One gear drives both wheels on a side of a pool robot. It sits midway between them and meshes with a 76-tooth acetal ring on each: module 2, 20° pressure angle, 103 mm from its axis to either wheel's. The rings are 8 mm wide.

Along the shaft, with zero at the rings' inner face, outward positive:
- the shaft is 8 mm, with a cross pin 3 × 16 mm at −3.3;
- a fixed seal housing ends at −7.3;
- a 12 mm washer under a nut sits at +6.1, tight on the shaft's own shoulder.

Torque is 1.2 N m in steady running and 3 N m at stall, and all of it may go to one wheel. Speed is 56 rpm. The gear runs in the open, in pool water and sand, with no grease. 40,000 a year.

The centre distance sets the teeth: 103 = 76 + 27 at module 2, so 27 teeth.

The gear is 8 mm wide and ends at the washer, so 6 mm of it meshes. Stall on one wheel gives 3 / 0.027 = 111 N on that width, about 30 MPa at the tooth's root. Glass-filled nylon, PA6-GF30, carries that wet, and injection moulding makes the teeth without cutting.

Nylon swells in water. The teeth are therefore 0.2 mm shorter than standard, and thinned by 0.2 mm beyond the normal backlash, so that they don't bind once soaked.

The cross pin drops into a slot in a hub that stands 3.8 mm out of the inner face, 1.5 mm clear of the seal housing. At stall each end of the pin presses with about 250 N on 12 mm², or 21 MPa.

Both faces are hollowed by 2.5 mm, leaving a 3 mm web and a 2.6 mm rim, so the moulding cools evenly. The bore is 8.2 mm, an easy fit for hand assembly.

The model, in CadQuery:

```python
"""Pinion, drawn about z, which points outward. The rings' inner face, zero in the brief, is at z = 173."""

import math
import cadquery as cq

DRAFT = 0.75
MODULE = 2
PINION_TEETH = 27
FACE_WIDTH, BACKLASH, SWELL = 8, 0.18, 0.1  # in modules: backlash, and what the nylon gears gain in water
PINION_X = 171
CROSS_PIN, CROSS_PIN_X = (3, 16), PINION_X - 1.3


def slope(height, angle=DRAFT):
    return abs(height) * math.tan(math.radians(angle))


def polar(r, angle):
    return r * math.cos(math.radians(angle)), r * math.sin(math.radians(angle))


def turned(profile):
    """A half section (radius, z), revolved about z."""
    return cq.Workplane("XZ").polyline(profile).close().revolve(360, (0, 0, 0), (0, 1, 0))


def gear(plane, module, teeth, addendum=1.0, dedendum=1.25, thin=BACKLASH / 2):
    """The outline of a 20 degree involute gear, with a tooth on +x."""
    pitch, alpha = module * teeth / 2, math.radians(20)
    base, root, tip = pitch * math.cos(alpha), pitch - dedendum * module, pitch + addendum * module
    involute = lambda a: math.tan(a) - a
    half = lambda r: math.degrees((math.pi / 2 - thin) / teeth + involute(alpha) - involute(math.acos(min(base / r, 1))))
    radii = (root, (max(root, base) + tip) / 2, tip)
    outline = plane.moveTo(*polar(root, -half(root)))
    for k in range(teeth):
        a = 360 * k / teeth
        up, down = [polar(r, a - half(r)) for r in radii], [polar(r, a + half(r)) for r in radii[::-1]]
        outline = (
            outline.threePointArc(up[1], up[2])
            .lineTo(*down[0])
            .threePointArc(down[1], down[2])
            .lineTo(*polar(root, a + 360 / teeth - half(root)))
        )
    return outline.close()


z0, z1, root = PINION_X, PINION_X + FACE_WIDTH, MODULE * (PINION_TEETH / 2 - 1.25)
pinion = gear(
    cq.Workplane("XY", origin=(0, 0, z0)), MODULE, PINION_TEETH, 1 - SWELL, thin=BACKLASH / 2 + SWELL
).extrude(FACE_WIDTH)
for face, way in ((z0, 1), (z1, -1)):
    pinion = pinion.cut(
        turned([(7, face), (root - 2.6, face), (root - 2.8, face + way * 2.5), (7.2, face + way * 2.5)])
    )

(d, length), hub = CROSS_PIN, CROSS_PIN_X - 2.5
boss_root = z0 + 3
boss = turned([(0, boss_root), (7 + slope(boss_root - hub), boss_root), (7, hub), (0, hub)])
bar = (
    cq.Workplane(cq.Plane(origin=(0, 0, boss_root), xDir=(1, 0, 0), normal=(0, 0, -1)))
    .placeSketch(cq.Sketch().rect(length + 4.8, 9.2).vertices().fillet(2))
    .extrude(boss_root - hub, taper=DRAFT)
)
pinion = pinion.union(boss).union(bar)

bore = cq.Workplane("XY", origin=(0, 0, hub)).circle(8.2 / 2).extrude(z1 - hub)
# slot for the cross pin
slot = (
    cq.Workplane("XY", origin=(0, 0, hub))
    .rect(length + 0.6, d + 0.2)
    .extrude(CROSS_PIN_X + d / 2 + 0.05 - hub, taper=DRAFT)
)
pinion = pinion.cut(bore).cut(slot)

result = pinion
```
